- Lid over a robot's battery and floor for its controller.
- Datum: hinge axis at mid-width; x forward, z square to the deck. The body's top lies below, tilted 2°.
- Hinge: M3 screw between uprights at y ±11.2, with a 9.4 handle foot in the middle. The uprights' inner faces are rebated 3.25 deep round hubs of radius 3.2, up to a shoulder 50° above +x. Deck and handle must stay where they are let go, and stop at 90° and 100°.
- Feet: threaded M3 holes at x -83.7, y ±41, z -14.2.
- Battery holder: 94 x 57 x 14, with cells that stand 1.75 above its walls, loose on the body, x -101 to -7; the deck must centre it and keep it down.
- Uno-pattern controller: M3 holes at (-17.4, -19), (-17.4, 8.9), (-68.2, 24.1).
- The handle's rear foot stands on the deck at x -100, with a tenon 2.4 x 9.4; a catch with two legs, 3.2 wide, at y ±7.3 to ±9.5 and springing inward by 1.1, holds it at x -104 and pulls up with 12 N.
- Two 1.3 mm battery wires run underneath.
- Other wires rise through a clip ahead of the hinge, at x 12, y 18.7; the open deck must clear them.
- 100 a year.

The deck is a 3.2 mm plate with all its features below, so it is filament-printed in PLA, top down, with posts, tabs and lugs growing upward. A large window saves plastic under the controller.

Two posts stand on the body's feet and put the long screws' clamping straight into it. The catch's 12 N bends the strip behind the window, about 9.5 mm wide, to some 9 MPa.

Two 6 mm lugs turn on the hinge screw. Pockets in their faces hold O-rings, squeezed by 0.3 mm, that brake deck and handle. A dog on each lug stops the deck against its upright, and a web between the lugs stops the handle.

Tabs and keepers leave 0.5 mm beside the battery holder and 0.3 mm above it. Their lower ends flare by 2 mm and centre it as the deck shuts. A narrow slot through those on the left takes the battery wires.

At the rear are the tenon's mortise, with 0.15 mm of side play, and two slots for the catch.

The model, in build123d:

```python
"""Deck. In the names and comments the crest is the handle, and the chassis is the robot's body."""

import math
from build123d import *

PLATE = 3.2  # 16 layers
GAP = 0.2  # between printed faces that push together
M3_CLEAR, LEAD_IN = 3.4, 0.4
ON_BASE = (Align.CENTER, Align.CENTER, Align.MIN)
TOP = 51
UPRIGHT_Y = 11.2
HINGE_X, HINGE_Z = 33.5, 62.3
DECK_TILT = 2
DECK_TOP = 11
DECK_UNDER = DECK_TOP - PLATE
DECK = Location((HINGE_X, 0, HINGE_Z), (0, DECK_TILT, 0))
LEVEL = DECK.inverse()  # the chassis's frame, seen from the deck
CREST_W, HINGE_PLAY = 9.4, 0.25
LUG_IN, LUG_OUT, LUG_FRONT, LUG_LOW = CREST_W / 2 + HINGE_PLAY, UPRIGHT_Y - HINGE_PLAY, 4.2, -6
DECK_FRONT, GUSSET_LOW = -7.5, 3.2
DOG_ANGLE, DOG_W, UPRIGHT_HUB_R = 140, 3, 3.2  # a dog on each lug meets a shoulder in the upright when the deck is open
RING_BORE, RING_CORD, RING_SQUEEZE = 3.5, 1.5, 0.3  # an O-ring in each face of the lugs brakes deck and crest
RING_POCKET = RING_CORD - RING_SQUEEZE - HINGE_PLAY
LOOM_BAY, LOOM_BAY_R = (-8, 20), 6.5  # keeps the open deck's edge off the wires that rise from the clip
POST, POST_R = (-83.7, 41), 7.8
DECK_SIDE = [(DECK_FRONT, LUG_OUT), (-14.5, 31.3), (-74, 39.5), (-91.5, 36), (-92.5, 17.5), (-102.5, 12.3)]
DECK_REAR, DECK_CORNER = -114.8, 7
DECK_WINDOW = [(-26, 26.8), (-34, 28.8), (-83, 35.6)]
POST_BLEND = [(-74, 39.5), (-78.5, 46), (-91.3, 41), (-91.5, 33), (-74, 35)]
TAB_X, TAB_L, TAB_LOW = -34, 14.5, -4
KEEPER_X, KEEPER_Y, KEEPER_LOW = (-91, -84), 35, -6  # keeps the holder's rear down
TAB_FLARE = (2, 4)  # width and height of the lead-in that centres the battery holder
LEAD_WAY_Y, LEAD_SLOT, LEAD_MOUTH = 28.6, (1.6, 2.3), 1.1  # the battery lead's snap-in way under the deck
STOP_ANGLE, STOP_R = 150, (5, 6.5)  # where the crest's heel meets the deck
TENON_X = -100
TENON_L = 2.4
TENON_PLAY = (0.4, 0.15)
CATCH_X = -105.7
CATCH_T = PLATE
LEG_OUT = 9.5
LEG_T = (2.7, 2.5, 2.2, 1.2)
LEG_TRAVEL = 1.1
SLOT_IN, SLOT_OUT = LEG_OUT - LEG_T[2] - LEG_TRAVEL, LEG_OUT + GAP
HOLDER_L = 94
HOLDER_W = 57
HOLDER_H = 14
HOLDER_X = -21
UNO_HOLES = [(66.04, 7.62), (66.04, 35.56), (15.24, 50.8), (13.97, 2.54)]
UNO_AT = (-83.4, -26.67)
UNO_SCREWS = [(UNO_AT[0] + x, UNO_AT[1] + y) for x, y in UNO_HOLES[:3]]


def both_sides(half):
    """A whole outline from its left half."""
    return half + [(x, -y) for x, y in reversed(half)]


def polar(radius, angle):
    return radius * math.cos(math.radians(angle)), radius * math.sin(math.radians(angle))


def side_plane(y):
    """Sketch plane with x forward and z up at that y; it extrudes toward the right."""
    return Plane.XZ.offset(-y)


def outline(points):
    """A closed polygon as a face that looks along +z, whichever way the points run."""
    area = sum(a[0] * b[1] - b[0] * a[1] for a, b in zip(points, points[1:] + points[:1]))
    return Polygon(*(points if area > 0 else points[::-1]), align=None, mode=Mode.PRIVATE)


POST_AXES = [DECK * Location((POST[0], side * POST[1], DECK_TOP)) for side in (-1, 1)]
POST_L = (POST_AXES[0].position.Z - TOP) / math.cos(math.radians(DECK_TILT))

with BuildPart() as deck:
    with BuildSketch(Plane.XY.offset(DECK_UNDER)) as plate:
        rim = both_sides(DECK_SIDE)
        with BuildLine():
            Polyline(*rim[len(DECK_SIDE):], *DECK_SIDE)
            ThreePointArc(DECK_SIDE[-1], (DECK_REAR, 0), rim[len(DECK_SIDE)])
        make_face()
        fillet([v for v in plate.vertices() if v.X in (DECK_SIDE[1][0], DECK_SIDE[4][0])], DECK_CORNER)
        with BuildSketch(mode=Mode.PRIVATE) as window:
            add(outline(both_sides(DECK_WINDOW)))
            fillet(window.vertices().group_by(Axis.X)[0], 10)
            fillet(window.vertices().group_by(Axis.X)[-1], 4)
        add(window.sketch, mode=Mode.SUBTRACT)
        with Locations((UNO_SCREWS[2][0], UNO_SCREWS[2][1] + 4)):  # boss for the controller's rear screw
            SlotCenterToCenter(8, 9, rotation=90)
        with Locations(LOOM_BAY):
            Circle(LOOM_BAY_R, mode=Mode.SUBTRACT)
    extrude(amount=PLATE, dir=(0, 0, 1))

    # posts that stand on the chassis, and tabs beside the battery holder
    holder_y = HOLDER_W / 2 + 0.5
    for side in (-1, 1):
        with BuildSketch(Plane.XY.offset(DECK_TOP)):
            add(outline([(x, side * y) for x, y in POST_BLEND]))
            with Locations((POST[0], side * POST[1])):
                Circle(POST_R)
        extrude(amount=-POST_L - 2)
        (x0, y0), (x1, y1) = DECK_SIDE[1:3]
        edge = [(x, side * (y0 + (y1 - y0) * (x - x0) / (x1 - x0))) for x in (TAB_X, TAB_X + TAB_L)]
        keeper = side * DECK_WINDOW[0][1]
        with BuildSketch(Plane.XY.offset(DECK_TOP)):
            add(outline(edge + [(TAB_X + TAB_L, keeper), (TAB_X, keeper)]))
        extrude(amount=TAB_LOW - DECK_TOP)
        with BuildSketch(Plane.XY.offset(DECK_TOP)):
            add(outline([(x, keeper) for x in KEEPER_X] + [(x, side * KEEPER_Y) for x in KEEPER_X[::-1]]))
        extrude(amount=KEEPER_LOW - DECK_TOP)
    with Locations(LEVEL * Location((HOLDER_X, 0, TOP))):
        Box(2 * HOLDER_L, 2 * holder_y, HOLDER_H + 0.3, align=ON_BASE, mode=Mode.SUBTRACT)
        Box(2 * HOLDER_L, 4 * holder_y, 10, align=(Align.CENTER, Align.CENTER, Align.MAX), mode=Mode.SUBTRACT)
    flare_w, flare_h = TAB_FLARE
    way_y, way_z, mouth_h = LEAD_WAY_Y + LEAD_SLOT[0] / 2, DECK_UNDER - LEAD_SLOT[1], LEAD_MOUTH * math.sqrt(2)
    lead_mouth = [(way_y - run, way_z - run + rise) for run, rise in ((0, 0), (3, 0), (3, mouth_h), (0, mouth_h))]  # at 45 degrees, so that it prints
    for x, length, low in ((TAB_X, TAB_L, TAB_LOW), (KEEPER_X[0], KEEPER_X[1] - KEEPER_X[0], KEEPER_LOW)):
        with BuildSketch(Plane.YZ.offset(x)):
            add(outline([(side * y, z) for side in (-1, 1) for y, z in [(holder_y, low + flare_h), (holder_y + flare_w, low)][::side]]))
            with Locations((LEAD_WAY_Y, DECK_UNDER)):
                Rectangle(*LEAD_SLOT, align=(Align.CENTER, Align.MAX))
            add(outline(lead_mouth))
        extrude(amount=length, dir=(1, 0, 0), mode=Mode.SUBTRACT)

    # hinge lugs with their dogs, and the web between them that stops the open crest
    for y in (-LUG_IN, LUG_OUT):
        with BuildSketch(side_plane(y)):
            with BuildLine():
                back = Polyline((-3.5, DECK_TOP), (DECK_FRONT, DECK_TOP), (DECK_FRONT, 0), (-3, LUG_LOW), (LUG_FRONT, LUG_LOW), (LUG_FRONT, 1.5))
                TangentArc(back @ 1, back @ 0, tangent=(0, 1))
            make_face()
            Circle(M3_CLEAR / 2, mode=Mode.SUBTRACT)
        extrude(amount=LUG_OUT - LUG_IN, dir=(0, -1, 0))
    for side in (-1, 1):
        with BuildSketch(side_plane(side * LUG_OUT)):
            add(outline([(0, 0), (DECK_FRONT, DECK_FRONT * math.tan(math.radians(DOG_ANGLE))), (DECK_FRONT, 0)]))
            Circle(UPRIGHT_HUB_R + GAP, mode=Mode.SUBTRACT)
        extrude(amount=-side * (HINGE_PLAY + DOG_W))
        for face in (LUG_IN, LUG_OUT - RING_POCKET):
            with BuildSketch(side_plane(side * face)):
                Circle(RING_BORE / 2 + RING_CORD)
            extrude(amount=-side * RING_POCKET, mode=Mode.SUBTRACT)
    with BuildSketch(Plane.XZ):
        add(outline([polar(STOP_R[0], STOP_ANGLE), polar(DECK_FRONT / math.cos(math.radians(STOP_ANGLE)), STOP_ANGLE), (DECK_FRONT, DECK_TOP)]))
    extrude(amount=LUG_IN, both=True)
    with BuildSketch(Plane.XZ):  # gusset behind the lugs, clear of the first cell
        add(outline([(DECK_FRONT, DECK_UNDER), (DECK_WINDOW[0][0] + 1, DECK_UNDER), (DECK_FRONT, GUSSET_LOW)]))
    extrude(amount=LUG_OUT, both=True)
    with Locations(Location((*UNO_SCREWS[1], DECK_UNDER), (180, 0, 0))):  # room for a board screw's head
        Cylinder(3.2, DECK_UNDER, align=ON_BASE, mode=Mode.SUBTRACT)
    chamfer([e for e in deck.edges().filter_by(Axis.X) if abs(e.center().Z - LUG_LOW) < 0.01], LEAD_IN)

    with Locations(*[(x, y, DECK_TOP) for x, y in UNO_SCREWS + both_sides([POST])]):
        CounterSinkHole(M3_CLEAR / 2, M3_CLEAR / 2 + LEAD_IN, counter_sink_angle=90)

    # slots for the catch's legs, and the mortise for the crest's tenon
    with Locations(*[(CATCH_X + CATCH_T / 2, side * (SLOT_IN + SLOT_OUT) / 2, DECK_UNDER) for side in (-1, 1)]):
        Box(CATCH_T + 3 * GAP, SLOT_OUT - SLOT_IN, PLATE, align=ON_BASE, mode=Mode.SUBTRACT)
    with Locations((TENON_X, 0, DECK_UNDER)):
        Box(TENON_L + 2 * TENON_PLAY[0], CREST_W + 2 * TENON_PLAY[1], PLATE, align=ON_BASE, mode=Mode.SUBTRACT)

result = deck.part
```
